You are designing the upper half of a robot's wedge-shaped head. Positions are from its tilt axis.

It meets the lower half at a level seam 15.5 mm up. There the head is 294 wide and reaches from 175 ahead to 132 behind. The joint is bonded, filled and painted, and must disappear.

Two flat plates close it. The front one is 244 x 132 with 15 mm corners, centred 102 ahead and 76 up, and leans back 53° from upright. The rear one is 210 x 132 with 12 mm corners, on the slope that falls from the brow, 28 ahead and 132 up, to the nape, 134 behind and 32 up. Frames for both plates, and a strap over the seam on each flank, are glued inside and need to be located.

People will pat it and push it with up to 100 N. Keep it light, since a small motor tilts it. 100 a year, and no steel moulds.

A large, light, smooth shell at 100 a year suits formed sheet: 5 mm ABS over a simple tool, then routed. Forming stretches it to about 1.6 times its area, which leaves 3.1 on average for a wall drawn as 3; a 3 mm sheet would end at 1.9. ABS also bonds and paints well, which the hidden seam needs.

The shape has to come off its tool. The seam lies on the head's widest line, and the flanks lean in by 3°, so nearly all above it draws freely. Only at the two lower front corners does the rounding between chin and flank run up past the seam, and undercut by about 1.5. That is 1% of the half width, and the sheet springs off over it.

The rear and side edges are rounded at about 30, so that the sheet thins less there and a hand finds no corner. The rim round the front slope is a tighter 11, which keeps that face flat for its plate.

The two windows are routed 0.5 larger than their plates all round, 245 x 133 and 211 x 133. The glued frames behind them give back the stiffness that these openings take away.

Eight shallow dimples, 4 wide, are drilled inside: two for each frame and two for each flank strap. They set these pieces without measuring.

The part in CadQuery (millimetres):

```python
"""Head shell."""

from math import cos, radians, sin
import cadquery as cq

WALL = 3
PIP_D, PIP_H = 4, 1.4  # what is glued in has pips, which seat in dimples drilled from a jig inside the shell
BODY_GAP = 0.15
HEAD_W, HEAD_BOTTOM, HEAD_CORNER, HEAD_EDGE = 294, -27, 30, 11
FACE_Y, FACE_Z, FACE_LEAN = -102, 76, 53  # middle of the bezel; degrees back from upright
BEZEL_DOWN, BEZEL_UP = 99, 93
CHIN_Y, HEEL_Y, NAPE = -134, 129, (134, 32)
HEAD_SEAM, HEAD_DRAFT = 15.5, 3  # two formed halves, bonded along the widest line, filled and painted as one
HEAD_FLANGE = 9
HEAD_STRAP = (160, 24)
FACE_W, FACE_H, FACE_CORNER = 244, 132, 15
PLATE_GAP = 0.5
REAR_W, REAR_H, REAR_CORNER = 210, 132, 12
SIDES = [cq.Location(), cq.Location((0, 0, 0), (0, 0, 180))]  # left and right, or front and rear

FACE = cq.Plane((0, FACE_Y, FACE_Z), (1, 0, 0), (0, -cos(radians(FACE_LEAN)), sin(radians(FACE_LEAN))))
NOSE, BROW = FACE.toWorldCoords((0, -BEZEL_DOWN)), FACE.toWorldCoords((0, BEZEL_UP))
REAR = cq.Plane((BROW + cq.Vector(0, *NAPE)) * 0.5, (-1, 0, 0), (0, BROW.z - NAPE[1], NAPE[0] - BROW.y))
WINDOWS = [(FACE, FACE_W, FACE_H, FACE_CORNER), (REAR, REAR_W, REAR_H, REAR_CORNER)]


def head_profile(inset):
    outline = cq.Wire.makePolygon(
        [
            cq.Vector(y, z, 0)
            for y, z in [(NOSE.y, NOSE.z), (CHIN_Y, HEAD_BOTTOM), (HEEL_Y, HEAD_BOTTOM), NAPE, (BROW.y, BROW.z)]
        ],
        close=True,
    )
    if inset:
        outline = outline.offset2D(-inset, "intersection")[0]
    return cq.Sketch().face(outline).vertices("<Y or >X").fillet(HEAD_CORNER + 3 - inset).reset()


def on_flank(y=0, rise=0, inset=0):
    """A place on the left flank, above the seam, its z outward."""
    return cq.Location((HEAD_W / 2 - inset, y, HEAD_SEAM), (0, 90 - HEAD_DRAFT, 0)) * cq.Location((-rise, 0, 0))


def head_form(inset):
    """The solid head above its seam."""
    form = cq.Workplane("YZ").placeSketch(head_profile(inset)).extrude(-HEAD_W, both=True)
    for flank, kept in zip(SIDES, ("<X", ">X")):
        form = form.split(cq.Face.makePlane().moved(flank * on_flank(inset=inset))).solids(kept).clean()
    return (
        form.faces()
        .filter(lambda f: abs(f.normalAt().x) > 0.9)
        .edges()
        .filter(lambda e: FACE.toLocalCoords(e.Center()).z < -inset - 1)
        .fillet(HEAD_CORNER - inset)
        .faces(cq.selectors.DirectionSelector(FACE.zDir))
        .edges()
        .fillet(HEAD_EDGE - inset)
        .split(cq.Face.makePlane(basePnt=(0, 0, HEAD_SEAM), dir=(0, 0, 1)))
        .solids(">Z")
        .clean()
    )


def frame_pips(plane, width, height):
    return [cq.Location(plane) * cq.Location((s * width / 4, (height + HEAD_FLANGE + 1) / 2, 0)) for s in (-1, 1)]


def flank_pips():
    return [on_flank(s * (HEAD_STRAP[0] - 20) / 2, HEAD_STRAP[1] / 4) for s in (-1, 1)]


gap = cq.Workplane("XY", origin=(0, 0, HEAD_SEAM)).box(2 * HEAD_W, 2 * HEAD_W, BODY_GAP)
shell = head_form(0).cut(head_form(WALL)).cut(gap)

# Shaped like a drill's point, under places on a shell's skin.
dimple = (
    cq.Workplane("XZ")
    .polyline([(0, -1), (PIP_D / 2, -1), (PIP_D / 2, PIP_H - 0.3 * PIP_D), (0, PIP_H)])
    .close()
    .revolve(360, (0, 0, 0), (0, 1, 0))
    .val()
)
places = [place for plane, width, height, _ in WINDOWS for place in frame_pips(plane, width, height)]
places += [side * place for side in SIDES for place in flank_pips()]
dimples = [dimple.moved(place * cq.Location((0, 0, -WALL), (0, 0, 37))) for place in places]
shell = shell.cut(cq.Workplane(obj=cq.Compound.makeCompound(dimples)))

for plane, width, height, corner in WINDOWS:
    opening = (
        cq.Sketch()
        .rect(width + 2 * PLATE_GAP, height + 2 * PLATE_GAP)
        .vertices()
        .fillet(corner + PLATE_GAP)
        .reset()
    )
    shell = shell.cut(cq.Workplane(plane).placeSketch(opening).extrude(2 * WALL, both=True))

result = shell
```
